Pupils will swap the battery of this toy plane by hand, dozens of times. Design what holds and covers it on top of the wings.

Datum: the battery's front face, on the line where the two wing tops would meet. x forward, z up; the wings rise outward at 17.5 degrees.
- Battery: 35 long, 12 wide, 5.5 high, underside at z = 1.5, loaded from behind. Some reach 12.5 x 6.1. A tape on its rear end, 8 wide and 18 long, pulls it out.
- Its socket: 7.4 wide, x = 0.3 to 7.3, top at z = 6.0, on a circuit board up to 10.4 wide.
- On the same board, needing fingers from above: a slide switch at x = 12.5, knob top at z = 7.9, and plugs, which with their sockets take up x = 18 to 38.
- Nose moulding: rear face at x = 42.1, 9.6 wide, top at z = 6.8.

In a crash the battery pushes forward with 3.6 N, which the socket must not take. Yearly need: 3,840.

Swapping by hand suggests a tunnel with a built-in spring catch, so the material is nylon, PA6, moulded in a straight up-and-down pull.

The catch is a tongue in the roof, 14 long, 6 wide and 1.3 thick, with a 1 mm barb behind the battery. Lifting it by 1 mm strains its root by 1.5 x 1.3 x 1 / 14² = 1.0%, gentle for nylon, and takes about 3 N at a modulus of 2.5 GPa. The thickest batteries stand 0.7 mm higher, so there the tongue must rise 1.7 mm: 1.7% and about 5 N, still well under nylon's yield at about 4%. A raised end gives the fingernail a hold.

A 1.1 mm bulkhead stands at the battery's front face and takes the crash load. Its notch straddles the socket with 0.15 mm a side, which also lines the holder up with it.

Ahead of the bulkhead the hood is open above for 37 mm, so switch and plugs stay in reach; a narrow bridge meets the nose. Walls are 0.7 mm. The lower rims are cut at 17.5 degrees and lie flat on the wings for gluing.

The model, in CadQuery:

```python
"""Cell holder, drawn in the nose's frame: x forward, z up, the battery's front face at x = -40.3, and the line where the wing tops would meet at z = 13.16."""

import math
import cadquery as cq

WING_T = KEEL_T = 0.22
DIHEDRAL = 17.5
ROOT_R = 4
ROOT_Z = 40.1
DRAFT = 2
SEAT_DRAFT = 0.6
WALL = 0.7
PLAY = 0.15
NOSE_AT = (330, 0, 30)
NOSE_REAR = [(2.2, -6), (2.2, 0.8), (-3.3, 4.9), (1.8, 12.6), (1.8, 22)]
BOARD_T, CONTROL_Z = 0.8, 14.8
SOCKET_SIZE = (7.4, 7, 3.6)
CONTACT_SQUEEZE = 0.03  # how far the tongue presses on the cell
CELL_SIZE, CELL_R, CELL_CAP, CELL_X = (30, 12, 5.5), 1.5, 5, -40.3  # pouch 551230 behind a hard cap that holds its protection circuit
HOLDER_ROWS = [(-77, 7.3, 19.9, 22.4, 1), *((x, 7.3, 19.6, 21.9, 1) for x in (-70, -62, -54, -46, -38)), (-30, 7.2, 19.2, 21.7, 0.97), (-22, 7, 18.4, 21.3, 0.92), (-14, 6.8, 17.4, 20.9, 0.87),
               (-6, 6.3, 16, 20.4, 0.78), (NOSE_REAR[-1][0], 4.8, 13, 20, 0.6)]  # x, half width, its height, top, fullness; the tunnel flares at its mouth and takes a cell of 12.5 x 6.1
HOLDER_SILL, HOLDER_RAKE, BULKHEAD_T = 12, 15, 1.1
BAY_FRONT, BAY_Z, BAY_LEANS = -1.3, 18, (5, 25)  # open from above, for the switch and the plugs
CATCH_SIZE, CATCH_SLOT, CATCH_PAD = (14, 6, 1.3), 1, 7  # the tongue, the slot on each side, and the pad that stiffens its root; 3 N lifts it
CATCH_BARB, CATCH_PLAY, CATCH_LEAD_IN, CATCH_GRIP = 1, 0.8, 30, 2


def cos(degrees):
    return math.cos(math.radians(degrees))


def tan(degrees):
    return math.tan(math.radians(degrees))


FLANGE_Y = KEEL_T / 2 + WING_T
ROOT_Y = FLANGE_Y + ROOT_R
WING_Z = ROOT_Z + ROOT_R / cos(DIHEDRAL) - ROOT_Y * tan(DIHEDRAL)
SEAT_Z = WING_Z + WING_T / cos(DIHEDRAL) - NOSE_AT[2]  # where the wings' top faces would meet, in the nose's frame
CELL_Z = SEAT_Z + (CELL_SIZE[1] / 2 - CELL_R) * tan(DIHEDRAL) + CELL_R / cos(DIHEDRAL) + CELL_SIZE[2] / 2 - CELL_R  # the cell lies in their V
CELL_TOP, CELL_BACK = CELL_Z + CELL_SIZE[2] / 2, CELL_X - CELL_CAP - CELL_SIZE[0]
BOARD_TOP = CONTROL_Z + BOARD_T


def across(x, half):
    """A closed outline across x, from the (y, z) corners of its left half."""
    points = [(x, y, z) for y, z in half] + [(x, -y, z) for y, z in half[::-1] if y]
    return cq.Wire.makePolygon([cq.Vector(*p) for p in points], close=True)


def curved(x, runs):
    """A closed outline across x, from the lines and Bezier curves of its left half."""
    left = [cq.Edge.makeBezier([cq.Vector(x, y, z) for y, z in run]) for run in runs]
    right = [cq.Edge.makeBezier([cq.Vector(x, -y, z) for y, z in run[::-1]]) for run in runs[::-1]]
    return cq.Wire.assembleEdges(left + right)


def crown(half, low, top, fullness):
    """The rounded top of a section, from its side up to the middle."""
    return [(half, low), (half, low + fullness * (top - low)), (fullness * half, top - fullness * half * tan(DRAFT)), (0, top)]


def holder_body(inset):
    """The hood's outside, or with an inset its inside, which runs past both ends."""
    sections, sill = [], HOLDER_SILL - inset
    for k, (x, half, mid, top, fullness) in enumerate(HOLDER_ROWS):
        x, half = x + inset * ((k == len(HOLDER_ROWS) - 1) - (k == 0)), half - inset
        foot = (half + (mid - sill) * tan(DRAFT), sill)
        sections.append(curved(x, [[(0, sill), foot], [foot, (half, mid)], crown(half, mid, top - inset, fullness)]))
    body = cq.Workplane(obj=cq.Solid.makeLoft(sections))
    for row, way, lean in ((HOLDER_ROWS[0], -1, HOLDER_RAKE), (HOLDER_ROWS[-1], 1, SEAT_DRAFT)):
        end = cq.Plane(origin=(row[0] + way * (inset - 0.03), 0, CONTROL_Z - 0.5), xDir=(0, 1, 0), normal=(way, 0, tan(lean)))
        body = body.cut(cq.Workplane(end).rect(60, 60).extrude(20))
    return body


def holder_room():
    """The inside, less a bulkhead. In a crash the cell's cap bears on it; its notch straddles the socket and sets the holder in line with it."""
    top, sill, half, lintel = HOLDER_ROWS[0][3], HOLDER_SILL - 1, SOCKET_SIZE[0] / 2 + PLAY, BOARD_TOP + SOCKET_SIZE[2] + PLAY
    notch = cq.Solid.makeLoft([across(x, [(half + (lintel - sill) * tan(DRAFT), sill), (half, lintel)]) for x in (CELL_X - 1, CELL_X + 3)])
    bulkhead = (
        cq.Workplane("XZ")
        .polyline([(CELL_X - 0.02, top), (CELL_X + 0.11, sill), (CELL_X + BULKHEAD_T - 0.1, sill), (CELL_X + BULKHEAD_T, BAY_Z), (CELL_X + BULKHEAD_T, top)])
        .close()
        .extrude(10, both=True)
        .cut(cq.Workplane(obj=notch))
    )
    return holder_body(WALL).cut(bulkhead)


def plug_bay():
    rear, high = CELL_X + BULKHEAD_T, 6
    return (
        cq.Workplane("XZ")
        .polyline([(rear, BAY_Z), (BAY_FRONT - 1, BAY_Z), (BAY_FRONT - 1 + high * tan(BAY_LEANS[1]), BAY_Z + high), (rear - high * tan(BAY_LEANS[0]), BAY_Z + high)])
        .close()
        .extrude(10, both=True)
    )


def catch_rows():
    """(x, underside, top) along the tongue: its root, the heel that bears on the cell, the barb, the lead-in and the end that a nail lifts."""
    (length, _, thick), back, roof, on = CATCH_SIZE, CELL_BACK - CATCH_PLAY, HOLDER_ROWS[1][3] - WALL, CELL_TOP - CONTACT_SQUEEZE
    barb, end = on - CATCH_BARB, roof + 0.5
    ramp = back - 1 - (end - barb) / tan(CATCH_LEAD_IN)
    return [(back + length, roof - 0.05, roof - 0.05 + thick), (back + 3, on, on + thick), (back, on, on + thick), (back - 0.08, barb, on + thick), (back - 1, barb, on + thick),
            (ramp, end, end + thick), (ramp - CATCH_GRIP, end, end + thick)]


def catch_well():
    """The tongue's room in the roof, with a slot on each side."""
    half, top = CATCH_SIZE[1] / 2 + CATCH_SLOT, HOLDER_ROWS[0][3] + 2
    sections = [across(x, [(half + (under - CELL_TOP) * tan(2 * DRAFT), under), (half + (top - CELL_TOP) * tan(2 * DRAFT), top)]) for x, under, _ in catch_rows()]
    return cq.Workplane(obj=cq.Solid.makeLoft(sections, True))


def tongue(rows):
    def half(z):
        return CATCH_SIZE[1] / 2 - (z - CELL_TOP) * tan(DRAFT)

    return cq.Workplane(obj=cq.Solid.makeLoft([across(x, [(half(low), low), (half(high), high)]) for x, low, high in rows], True))


# It butts on the nose: a bridge, an open bay for switch and plugs, and a tunnel that covers the whole cell, which slides in from behind
rows, roof = catch_rows(), HOLDER_ROWS[1][3]
root, under, top = rows[0]
holder = (
    holder_body(0)
    .cut(holder_room())
    .cut(plug_bay())
    .cut(catch_well())
    .union(tongue([(root + CATCH_PAD, under + 0.2, roof - 0.2), (root + CATCH_PAD / 2, under + 0.1, top), *rows]))
)
wings = (  # the rims lie on the wings
    cq.Workplane("YZ")
    .polyline([(0, SEAT_Z), (-9, SEAT_Z + 9 * tan(DIHEDRAL)), (-9, 5), (9, 5), (9, SEAT_Z + 9 * tan(DIHEDRAL))])
    .close()
    .extrude(-HOLDER_ROWS[0][0] + 5, both=True)
)

result = holder.cut(wings)
```
